- Main frame of a palm-sized folding quadcopter; 200,000 a year.
- Datum (mm): x from 1.1 ahead of the nose, y from centre, z from floor.
- Top covers meet it at z 36.4, the chin at 25.6, the belly cover at 16.9. The nose cover's hinge brackets rest at (43.6, ±11.4) and (52.3, ±12.4), z 35.3.
- Battery: 22.3 wide, underside z 26.6, slides in from the tail to x 55.5, 0.6 barb at x 118.2.
- Front arms: pivot bores 3.4 at (46.6, ±19), undersides z 27.8, 124° of swing. Dimples 4.1 from the pivot stop over (42.6, ±20.1) at both ends, and must click there and hold against 8 mN·m.
- Rear arms: 5.0 journals, 2 tall, enter from below at (106, ±12).
- Flight board: underside z 38.2, holes (47, ±7.8), (81.5, ±13). WiFi board: top z 13.1, holes (59.5, -6.5), (83.2, -6.5).
- Rear blades sweep past at about z 22, radius 56 about (149, ±61).
- Other 1.4 screws: up into the top covers at (26.5, ±19.5) and (39.2, ±11); down into the chin at (29.5, ±9.6) and the belly cover at (116.5, ±6.3); up through the belly cover into this part at (47, ±7.8) and (99.5, 0).
- Also located here: the upper shell's hooks, x 88.5 to 94.5, y ±12.9 to ±14.3; the battery plug's ears, x 52.6 to 53.8, out to y ±4.4; the camera's 2.5 trunnions, axis at x 19.6, z 16.8; the grille's tabs, x 15.7 to 16.9, y ±17.9 to ±20.2; the tail lens's tab, 3 wide, x 116.7 to 117.7.

Nearly everything in the craft hangs on this piece, so it is one ABS injection moulding with 1.0 mm walls: a wide tray for the front arms, over a narrower tub that leaves room for the folded rear ones.

The openings for front arms and battery are notches cut down from the rim, so the mould opens straight along z. Only the recesses in the tail corners need slides; they keep the blades 3 mm away. The bracket posts at (43.6, ±11.4) reach 0.3 mm in past the plain wall of the tub's rounded front corners, and with nothing beneath them would lock the part on the core. So the tub's wall under each of these two posts is thickened inward by 0.5 mm, from the tub's floor up to the post.

Under each front arm a tongue 5 mm wide and 2 thick is slit free of the ledge and carries a bump 0.75 mm high, 12 mm from its root. It bends 0.55 mm between clicks, about 1.1% strain. The end of each arm's notch is angled, so that an open arm lies flat on it.

The posts for the nose cover's brackets are webbed to each other and to the flight board's front bosses, because tall posts alone would bend when an arm is knocked. Ribs likewise tie the two rear bearings together.

CAD program (FreeCAD, mm):

```python
"""Lower shell."""

import FreeCAD as App
import Part
from FreeCAD import Vector
from math import cos, radians, sin, tan

SIDES = (-1, 1)  # left, right
WALL, STOUT, RIB, DRAFT = 1.0, 1.2, 1.0, 1.0  # the stout wall is that of arms, legs, back and belly
PILOT_D, CLEAR_D, SEAT_D, BOSS_D = 1.1, 1.6, 3.1, 3.2
PILOT_DEPTH = 5.0
SPLIT_Z, TRAY_Z, LEDGE_Z, TUB_Z = 36.4, 25.6, 27.6, 16.9
LEDGE_T = 2.0
SHELF_Z = TRAY_Z + WALL
LIP_X = 6.4
SHOULDER_X = 16.9
WING_X = 51.5
TAIL_X = 119.5
SHOULDER_Y, WAIST_Y, TUB_Y, TAIL_Y = 24, 16.1, 11.6, 12.6
TUB_X = 41.5
LIP_Z = 27.6
SILL_Z = 29.3
RAMP_X = 23.8
KEY_X, KEY_H = (57.9, 59.1), 0.8  # a key on the lower shell's rim, in a notch of the upper shell
WAIST_HALF = [(56.2, 17.6), (66, WAIST_Y, 20), (106, WAIST_Y, 10)]
TRAY_HALF = [(LIP_X, 15.8, 0.8), (SHOULDER_X, SHOULDER_Y, 1.2), (WING_X, SHOULDER_Y, 0.6), *WAIST_HALF, (TAIL_X, TAIL_Y, 1.5)]
TUB_HALF = [(TUB_X, TUB_Y, 4), (97, TUB_Y, 2), (102, WAIST_Y, 3), (106, WAIST_Y, 10), (TAIL_X, TAIL_Y, 1.5)]
RELIEF, RELIEF_Z = [(112, 14.4), (120, 9.9)], 18.5  # above that level the tub's rear corners are cut back, 3 mm clear of the spinning blades
NOSE_BULGE = 1.3
NOSE_SCREW, FRONT_SCREW, CHIN_SCREW = (26.5, 19.5), (39.2, 11), (29.5, 9.6)
HINGE_SCREWS, HINGE_POST_Z = [(43.6, 11.4), (52.3, 12.4)], 35.3  # they hold the nose cover's brackets, before and behind each front hinge
BOARD_SCREW, REAR_BOARD_SCREW, TAIL_SCREW, STOP_SCREW = (47, 7.8), (81.5, 13), (99.5, 0), (116.5, 6.3)
HOOK_X = (88.5, 94.5)
HOOK_Y = (12.9, 14.3)
FRONT_HINGE, REAR_HINGE = (61.5, 3.7), (65.3, 4.5)  # from the rotor, along and across the arm
FRONT_ROTOR, FRONT_YAW, FRONT_OPEN = (107.5, 28, 26.6), 175, 124  # yaw: of the left arm
REAR_ROTOR = (41.8, 25, 1.9)
REAR_YAW = 7.5
JOURNAL_D = 5.0
JOURNAL_H = 2.0
POST_D = 3.2
POST_H = 2.2
PLAY = 0.2
BUMP_R, BUMP_D, BUMP_H, BUMP_RAMP, FRONT_BUMP = 4.1, 2.2, 0.75, 35, 196
BUMP_FOOT = 0.15  # the ramp begins so far above the tongue, within the root's end play
TONGUE_L = 12
TONGUE_W = 5
SLIT = 1.0
SLOT_X, SLOT_END = 30.8, 56.8
LENS_X = 117.65
LENS_TAB = 3
CAMERA = (19.6, 16.8)
BALL_Y = 5.6
TRUNNION_D = 2.5
CAMERA_RING = (TRUNNION_D, 1.0)  # O-rings between ball and seats hold the tilt
SEAT_Y = BALL_Y + 0.8 * CAMERA_RING[1]
SEAT_BORE = TRUNNION_D + PLAY
RIBBON_W = 5.4  # 17 ways at 0.3
PACK_X = (55.5, 122.5)
PACK_Y = 11.15
PACK_WAY = PACK_Y + 0.2
SOCKET = (6, 6.4, 3.6)
PLUG_L = 4
EAR_X = (-2.7, -1.5)
EAR_Y = 4.4
BOARD_T = 0.8
FLIGHT_BOARD = (43, 87, 14.5, 38.2)
WIFI_BOARD = (56, 92, 9, 13.1)  # it hangs under the lower shell, parts down: its y is the product's -y
PACK_BOARD = (56.6, 67.8, 10, 29.4)
WIFI_SCREWS = [(59.5, 6.5), (83.2, 6.5)]
WIFI_RESTS = [(59.5, -6.5), (89, -6.5)]


def outline(corners, z, inset=0.0):
    """The closed line at height z through corners (x, y) or (x, y, radius), moved inward by inset."""
    points = [Vector(c[0], c[1], z) for c in corners]
    hand = 1 if sum(a.cross(b).z for a, b in zip(points, points[1:] + points[:1])) > 0 else -1
    ends, arcs = [], []
    for k, corner in enumerate(corners):
        before = (points[k] - points[k - 1]).normalize()
        after = (points[(k + 1) % len(points)] - points[k]).normalize()
        normals = [Vector(-way.y, way.x, 0) * hand for way in (before, after)]
        point = points[k] + (normals[0] + normals[1]) * (inset / (1 + normals[0].dot(normals[1])))
        convex = 1 if before.cross(after).z * hand > 0 else -1
        radius = max(corner[2] - inset * convex, 0.2) if len(corner) > 2 else 0
        half_turn = before.getAngle(after) / 2
        reach = radius * tan(half_turn)
        start, end = point - before * reach, point + after * reach
        ends.append((start, end))
        if radius:
            middle = point + (after - before).normalize() * (radius / cos(half_turn) - radius)
            arcs.append([Part.Arc(start, middle, end).toShape()])
        else:
            arcs.append([])
    edges = []
    for k in range(len(ends)):
        edges += [Part.LineSegment(ends[k - 1][1], ends[k][0]).toShape(), *arcs[k]]
    return Part.Wire(edges)


def prism(corners, start, end, draft=0.0, inset=0.0):
    """The outline from height start to end; with draft it narrows toward end."""
    first = outline(corners, start, inset)
    if not draft:
        return Part.Face(first).extrude(Vector(0, 0, end - start))
    last = outline(corners, end, inset + abs(end - start) * tan(radians(draft)))
    return Part.makeLoft([first, last], True, True)


def profile(corners, y0, y1):
    """A side view (x, z), from y0 to y1."""
    points = [Vector(x, y0, z) for x, z in corners]
    return Part.Face(Part.makePolygon(points + points[:1])).extrude(Vector(0, y1 - y0, 0))


def rectangle(x0, x1, y0, y1, *radius):
    return [(x0, y0, *radius), (x1, y0, *radius), (x1, y1, *radius), (x0, y1, *radius)]


def block(x0, x1, y0, y1, start, end, draft=0.0):
    return prism(rectangle(x0, x1, y0, y1), start, end, draft)


def post(at, d, start, end, draft=0.0):
    """A round post or hole, d across at start; with draft it narrows toward end."""
    base, way = Vector(at[0], at[1], start), Vector(0, 0, 1 if end > start else -1)
    height = abs(end - start)
    if not draft:
        return Part.makeCylinder(d / 2, height, base, way)
    return Part.makeCone(d / 2, d / 2 - height * tan(radians(draft)), height, base, way)


def pilot(at, mouth, way, depth=PILOT_DEPTH):
    """The hole for a thread-forming screw, with its lead-in."""
    return [post(at, PILOT_D + 0.05, mouth, mouth + way * depth, 0.6), post(at, PILOT_D + 0.5, mouth, mouth + way * 0.3, 45)]


def both(half):
    """A plan that is symmetric about y = 0, from its +y half."""
    return [*half, *[(x, -y, *r) for x, y, *r in reversed(half) if y]]


def pair(at):
    return [(at[0], side * at[1]) for side in SIDES]


def sided(corners, side):
    return [(x, side * y, *r) for x, y, *r in corners]


def polar(centre, radius, angle):
    return centre[0] + radius * cos(radians(angle)), centre[1] + radius * sin(radians(angle))


def arm_frame(front, side):
    (x, y, z), yaw = (FRONT_ROTOR, FRONT_YAW) if front else (REAR_ROTOR, REAR_YAW)
    return App.Placement(Vector(x, side * y, z), App.Rotation(Vector(0, 0, 1), -side * yaw))


def arm_hand(front, side):
    """1 where the arm is as modelled, -1 where it is the mirror image."""
    return side if front else -side


def hinge(front, side):
    x, y = FRONT_HINGE if front else REAR_HINGE
    point = arm_frame(front, side).multVec(Vector(x, y * arm_hand(front, side), 0))
    return point.x, point.y


def bump(side):
    return polar(hinge(True, side), BUMP_R, -side * FRONT_BUMP)


def tongue(side):
    """x of the detent tongue's root and free end, and y of its middle. The bump stands at its outer edge."""
    x, y = bump(side)
    return x - TONGUE_L, x + BUMP_D / 2, y - side * (TONGUE_W - BUMP_D) / 2


def detent(shell, side, top):
    """Adds to a ledge the hinge's lower post and the tongue with its bump."""
    root, end, y = tongue(side)
    past = end + SLIT
    inner, outer, low = TONGUE_W / 2, TONGUE_W / 2 + SLIT, top - LEDGE_T
    slit = [(root, y - outer), (past, y - outer), (past, y + outer), (root, y + outer), (root, y + inner), (end, y + inner), (end, y - inner), (root, y - inner)]
    shell = shell.cut(prism(slit, low - 1, top + 0.05))
    # its tip is thinned, to clear the folded rear hub below it
    shell = shell.cut(profile([((root + end) / 2, low), (end, low + 0.45), (end, low)], y - inner, y + inner))
    shell = shell.fuse(post(bump(side), BUMP_D - 0.02, top, top + BUMP_FOOT))
    shell = shell.fuse(post(bump(side), BUMP_D - 0.02, top + BUMP_FOOT, top + BUMP_H, 90 - BUMP_RAMP))
    shell = shell.fuse(post(hinge(True, side), POST_D, low, top + POST_H - 0.4))
    return shell.fuse(post(hinge(True, side), POST_D, top + POST_H - 0.4, top + POST_H, 45))


def under_nose(lift=0.0):
    """All that lies below the nose's ramp and the tray."""
    return profile([(0, LIP_Z + LIP_X * (LIP_Z - TRAY_Z) / (RAMP_X - LIP_X) + lift), (RAMP_X, TRAY_Z + lift), (130, TRAY_Z + lift), (130, 0), (0, 0)], -30, 30)


TRAY_PLAN = both([(LIP_X - NOSE_BULGE - 0.6, 0, 50), *TRAY_HALF])


def y_on(line, x):
    """Where the line through two corners passes x."""
    (x0, y0, *_), (x1, y1, *_) = line[:2]
    return y0 + (y1 - y0) * (x - x0) / (x1 - x0)


def shell_openings():
    """Notches in the lower shell's wall: for the grille, the front arms and the battery. An open arm lies flat on its notch's end."""
    inner, outer = (polar((SLOT_X, SHOULDER_Y - 0.15), reach, FRONT_OPEN - FRONT_YAW) for reach in (1.6, -4))
    slots = [prism(sided([(inner[0], 13), (SLOT_END, 13), (SLOT_END, outer[1]), outer, inner], side), LEDGE_Z, 40, -0.6) for side in SIDES]
    return [block(0, SHOULDER_X, -27, 27, SILL_Z, 40, -0.6), *slots, block(112, 122, -PACK_WAY, PACK_WAY, SHELF_Z, 40, -0.6)]


def tub(inset, floor):
    return prism(both(TUB_HALF), SPLIT_Z, floor, DRAFT, inset + 0.01)


def blade_relief(side):
    """The plan of the recess in a rear corner of the tub."""
    (x0, y0), (x1, y1) = RELIEF
    return sided([(x0, y0), (x1, y1), (x1, WAIST_Y), (x0, WAIST_Y)], side)


def shell_room(wall):
    corners = [prism(blade_relief(side), SHELF_Z + 1, TUB_Z, -DRAFT, -wall) for side in SIDES]
    return [prism(TRAY_PLAN, SPLIT_Z, TRAY_Z, DRAFT, wall).cut(under_nose(wall)), tub(wall, TUB_Z + wall).cut(corners)]


RIBBON_SLOTS = ((31.5, 34.5), (45, 48))
LINK_SLOT = (93.4, 95.8, 1.4, 7.2)  # it passes the link's plug
PLUG_Z = PACK_BOARD[3] + BOARD_T
PLUG_X = PACK_X[0] - 0.2


def flipped(places):
    """Places on the WiFi board, in the product's x and y."""
    return sided(places, -1)


def make_lower_shell():
    floor, foot = TUB_Z + WALL, TUB_Z + WALL - 0.3
    web_z = HINGE_POST_Z - 0.8
    shell = prism(TRAY_PLAN, SPLIT_Z, TRAY_Z, DRAFT)
    shell = shell.cut(under_nose())
    shell = shell.fuse(tub(0, TUB_Z))
    shell = shell.cut(shell_room(WALL))
    for side in SIDES:  # ledges under the front arms
        shell = shell.fuse(prism(sided([(NOSE_SCREW[0], 12.5), (55.5, 12.5), (55.5, 17.4), (WING_X - 0.5, SHOULDER_Y - 0.6), (NOSE_SCREW[0], SHOULDER_Y - 0.6)], side), SHELF_Z - 0.5, LEDGE_Z))
    shell = shell.cut(shell_openings())
    for side in SIDES:
        shell = detent(shell, side, LEDGE_Z)
        root, _, middle = tongue(1)  # an angle of ribs that holds the tongue's root level
        y = middle - TONGUE_W / 2 - SLIT
        shell = shell.fuse(prism(sided([(root - 0.1, y), (root - 0.1, SHOULDER_Y - 0.6), (root - 1.5, SHOULDER_Y - 0.6), (root - 1.5, y + 1.2), (SHOULDER_X + 0.3, y + 1.2), (SHOULDER_X + 0.3, y)], side),
                                 SHELF_Z - 0.3, LEDGE_Z + 2.8, 0.6))
        key = [(x, y_on(WAIST_HALF, x) - inset) for x, inset in zip((*KEY_X, *KEY_X[::-1]), (0.05, 0.05, WALL, WALL))]
        shell = shell.fuse(prism(sided(key, side), SPLIT_Z, SPLIT_Z + KEY_H))
        # ribs before and behind the grille's tab
        shell = shell.fuse(prism(sided(rectangle(SHOULDER_X - 2.4, SHOULDER_X - STOUT - 0.1, 17, 21.2), side), SHELF_Z + 0.5, SILL_Z))
        shell = shell.fuse(prism(sided(rectangle(SHOULDER_X, SHOULDER_X + WALL, 17, 23.2), side), SHELF_Z, SILL_Z + 1.2, 0.6))
        # finger that keeps a camera trunnion in its seat
        shell = shell.fuse(prism(sided(rectangle(CAMERA[0] - 1.1, CAMERA[0] + 1.1, SEAT_Y + 0.05, SEAT_Y + 1.3), side), CAMERA[1] + SEAT_BORE / 2, SHELF_Z, -0.6))
        # posts of the nose cover's bracket, webbed to each other and to the flight board's boss
        (x0, y0), (x1, y1) = HINGE_SCREWS
        shell = shell.fuse(prism(sided([(x0, y0 - 0.5), (x1, y1 - 1.1), (x1, y1), (x0, y0 + 0.6)], side), web_z, SHELF_Z - 0.3, -0.6))
        shell = shell.fuse(prism(sided(rectangle(BOARD_SCREW[0] - 0.5, BOARD_SCREW[0] + 0.5, EAR_Y + 0.3, TUB_Y - 0.6), side), web_z - 0.1, foot, -0.6))
        shell = shell.fuse(prism(sided(rectangle(BOARD_SCREW[0] - 0.45, BOARD_SCREW[0] + 0.45, TUB_Y - 1, y0 + 0.4), side), web_z - 0.2, SHELF_Z - 0.3, -0.6))
        for at in sided(HINGE_SCREWS, side):
            shell = shell.fuse(post(at, BOSS_D, HINGE_POST_Z, SHELF_Z - 0.3, -DRAFT))
            shell = shell.cut(pilot(at, HINGE_POST_Z, -1))
        # the front post reaches in over the tub's rounded corner: the wall below it is thickened, so that the core draws
        shell = shell.fuse(post((x0, side * y0), BOSS_D + 0.7, SHELF_Z, foot, -DRAFT).common(tub(WALL / 2, TUB_Z)))
        # bracket of the battery plug: its slot holds the plug's ear both ways, and its face stops the pack
        shell = shell.fuse(prism(sided(rectangle(PLUG_X - PLUG_L + 0.1, PACK_X[0] - 0.02, SOCKET[1] / 2 + 0.2, EAR_Y + 1.1), side), web_z - 0.4, foot, -0.6))
        shell = shell.fuse(prism(sided(rectangle(BOARD_SCREW[0], PLUG_X - PLUG_L + 0.5, EAR_Y + 0.4, EAR_Y + 1.3), side), web_z - 0.3, foot, -0.6))
        # side rails of the battery with their lead-ins, and the rails under it where the tub widens
        shell = shell.fuse(prism(sided([(57, PACK_WAY), (96, PACK_WAY), (100.2, 13.1), (99.8, 14), (95.8, PACK_WAY + RIB), (57, PACK_WAY + RIB)], side), SHELF_Z + 2.5, SHELF_Z - 0.3, -0.6))
        shell = shell.fuse(prism(sided([(110.5, PACK_WAY + 0.1), (111.7, PACK_WAY + 0.1), (115, 13), (110.5, 14.2)], side), SHELF_Z + 2.5, foot, -0.6))
        shell = shell.fuse(prism(sided(rectangle(96.4, TAIL_X - 0.8, 8.1, 8.1 + RIB), side), SHELF_Z, foot, -0.6))
        for x in (60, 78):  # rests of the battery
            shell = shell.fuse(prism(sided(rectangle(x + 0.1, x + 1.1, PACK_Y - 2, TUB_Y - 0.7), side), SHELF_Z, foot, -0.6))
        # rest and rear boss of the flight board, and the hole for the upper shell's hook
        shell = shell.fuse(prism(sided(rectangle(60, 61.2, PACK_WAY + 0.05, WAIST_Y - 1.2), side), SHELF_Z - 0.3, FLIGHT_BOARD[3], 0.6))
        shell = shell.fuse(prism(sided(rectangle(60.1, 61.1, 14, WAIST_Y + 0.3), side), SHELF_Z - 0.3, SPLIT_Z - 0.2, 0.6))
        x, y = REAR_BOARD_SCREW
        shell = shell.fuse(post((x, side * y), BOSS_D - 0.2, FLIGHT_BOARD[3], SHELF_Z - 0.3, -0.6))
        shell = shell.fuse(prism(sided(rectangle(x - 1.1, x + 1.1, y, WAIST_Y - 0.6), side), SPLIT_Z - 0.2, SHELF_Z - 0.3, -0.6))
        shell = shell.cut(pilot((x, side * y), FLIGHT_BOARD[3], -1))
        shell = shell.cut(prism(sided(rectangle(HOOK_X[0] - 0.2, HOOK_X[1] + 0.2, HOOK_Y[0] - 0.5, HOOK_Y[1] + 0.1), side), TRAY_Z, SHELF_Z))
        journal = hinge(False, side)  # bearing of the rear arm
        shell = shell.fuse(post(journal, JOURNAL_D + 2 * RIB, floor, TUB_Z + JOURNAL_H))
        shell = shell.cut(post(journal, JOURNAL_D + PLAY, TUB_Z, TUB_Z + JOURNAL_H))
        shell = shell.cut(post(journal, JOURNAL_D + PLAY + 0.6, TUB_Z, TUB_Z + 0.3, 45))
    shell = shell.cut([prism(blade_relief(side), RELIEF_Z, TRAY_Z) for side in SIDES])
    shell = shell.cut(block(PLUG_X + EAR_X[0] - 0.05, PLUG_X + EAR_X[1] + 0.05, -EAR_Y - 0.1, EAR_Y + 0.1, PLUG_Z - 0.2, web_z, -DRAFT))
    for at in (*pair(NOSE_SCREW), *pair(FRONT_SCREW)):
        shell = shell.fuse(post(at, SEAT_D + 2 * RIB - 0.2, SHELF_Z - 0.5, LEDGE_Z))
        shell = shell.cut([post(at, SEAT_D, TRAY_Z, SHELF_Z), post(at, CLEAR_D, TRAY_Z, LEDGE_Z)])
    shell = shell.cut([post(at, CLEAR_D, TRAY_Z, SHELF_Z) for at in pair(CHIN_SCREW)] + [post(at, CLEAR_D, TUB_Z, floor) for at in pair(STOP_SCREW)])
    for at in pair(BOARD_SCREW):
        shell = shell.fuse(post(at, BOSS_D, FLIGHT_BOARD[3], foot, -0.8))
        shell = shell.cut([*pilot(at, FLIGHT_BOARD[3], -1), *pilot(at, TUB_Z, 1)])
    shell = shell.fuse(post(TAIL_SCREW, BOSS_D, TUB_Z + PILOT_DEPTH + RIB, foot, -DRAFT))
    x, y = hinge(False, 1)  # ribs that tie the rear arms' bearings to each other and to the tail screw
    shell = shell.fuse(block(x - STOUT / 2, x + STOUT / 2, JOURNAL_D / 2 + 0.4 - y, y - JOURNAL_D / 2 - 0.4, foot, TUB_Z + JOURNAL_H + 2, 0.8))
    shell = shell.fuse(block(TAIL_SCREW[0], x, -STOUT / 2, STOUT / 2, foot, TUB_Z + JOURNAL_H + 2, 0.8))
    shell = shell.cut(pilot(TAIL_SCREW, TUB_Z, 1))
    shell = shell.fuse([post(at, d, WIFI_BOARD[3], TUB_Z + 0.3, -DRAFT) for places, d in ((WIFI_SCREWS, BOSS_D), (WIFI_RESTS, 1.6)) for at in flipped(places)])  # above the WiFi board
    shell = shell.cut([hole for at in flipped(WIFI_SCREWS) for hole in pilot(at, WIFI_BOARD[3], 1, TUB_Z - WIFI_BOARD[3])])
    for (x0, x1), z in zip(RIBBON_SLOTS, (TRAY_Z, TUB_Z)):  # ways of the ribbon and the link, and the seat of the tail lens
        shell = shell.cut(prism(rectangle(x0, x1, -RIBBON_W / 2 - 0.6, RIBBON_W / 2 + 0.6, 1), z, z + WALL))
    shell = shell.cut([prism(rectangle(*LINK_SLOT, 0.5), TUB_Z, floor), block(LENS_X - RIB - 0.05, LENS_X + 0.05, -LENS_TAB / 2 - 0.05, LENS_TAB / 2 + 0.05, TUB_Z, floor)])
    return shell.removeSplitter()


result = make_lower_shell()
Part.show(result)
```
